- Drives an endless rubber track through a central row of windows, and rolls on the track at ground level.
- Datum: axle centre and the track's centre plane.
- The track's inner face lies 115 mm below the axle; its steel cords lie 7.2 mm further out.
- Track pitch 48 mm; windows 24 mm along the track and 16 mm across; body 14 mm thick between its lugs.
- Guide horns start 12 mm either side of the centre plane.
- Hub: 50 mm boss with a 98 mm flange, and six M8 screws on an 80 mm circle.
- Torque 145 Nm at peak, 100 rpm.
- Runs in sand, mud and small stones, without lubrication.
- 60 a year.

The cords set the true pitch: 2π × (115 + 7.2) / 48 gives 16 teeth on a disc of 115 mm radius.

Each tooth is 20 mm wide at its root, 11 mm at the tip and 11 mm high. It enters a 24 mm window with 2 mm to spare at each end, and stops 3 mm short of the track's outer face. At 10 mm thick it leaves 3 mm a side in the window and 7 mm to the horns.

Peak pull is 145 / 0.122 = 1.2 kN. Even on one tooth, that bends the root with only about 13 MPa, so wear decides the material: 450 HB plate, used as laser cut. Eight 36 mm holes take out 0.64 kg. The 50.3 mm bore centres the disc on the hub, and six 9 mm holes take the screws. It is powder coated.

The model, in CadQuery:

```python
"""Track sprocket. z runs along the axle, from the face that lies on the hub's flange; the track's centre plane is at z = 5."""

from math import sqrt
import cadquery as cq

CLEAR = {3: 3.4, 4: 4.5, 5: 5.5, 6: 6.6, 8: 9, 10: 11, 12: 13}  # ISO 273 clearance holes
AXLE_Z = 140
TRACK_T = 14
LUG_H = 11
TRACK_IN = TRACK_T + LUG_H
SPROCKET_TEETH, SPROCKET_T, TOOTH_H, TOOTH_ROOT, TOOTH_TIP = 16, 10, 11, 20, 11
SPROCKET_R = AXLE_Z - TRACK_IN
SPROCKET_HOLE, SPROCKET_HOLE_R = 36, 78
HUB_D = 50
HUB_PCD = 80
HUB_SCREWS = 6


def make_track_sprocket():
    root = sqrt(SPROCKET_R ** 2 - TOOTH_ROOT ** 2 / 4)
    tooth = (
        cq.Workplane("XY")
        .polyline([(root - 2, -TOOTH_ROOT / 2), (root, -TOOTH_ROOT / 2), (SPROCKET_R + TOOTH_H, -TOOTH_TIP / 2),
                   (SPROCKET_R + TOOTH_H, TOOTH_TIP / 2), (root, TOOTH_ROOT / 2), (root - 2, TOOTH_ROOT / 2)])
        .close()
        .extrude(SPROCKET_T)
        .edges("|Z and >X")
        .fillet(3)
    )
    sprocket = (
        cq.Workplane("XY")
        .circle(SPROCKET_R)
        .circle((HUB_D + 0.3) / 2)
        .polarArray(SPROCKET_HOLE_R, 0, 360, SPROCKET_TEETH // 2)
        .circle(SPROCKET_HOLE / 2)
        .polarArray(HUB_PCD / 2, 180 / HUB_SCREWS, 360, HUB_SCREWS)
        .circle(CLEAR[8] / 2)
        .extrude(SPROCKET_T)
    )
    for k in range(SPROCKET_TEETH):
        sprocket = sprocket.union(tooth.rotate((0, 0, 0), (0, 0, 1), k * 360 / SPROCKET_TEETH))
    return sprocket


result = make_track_sprocket()
```
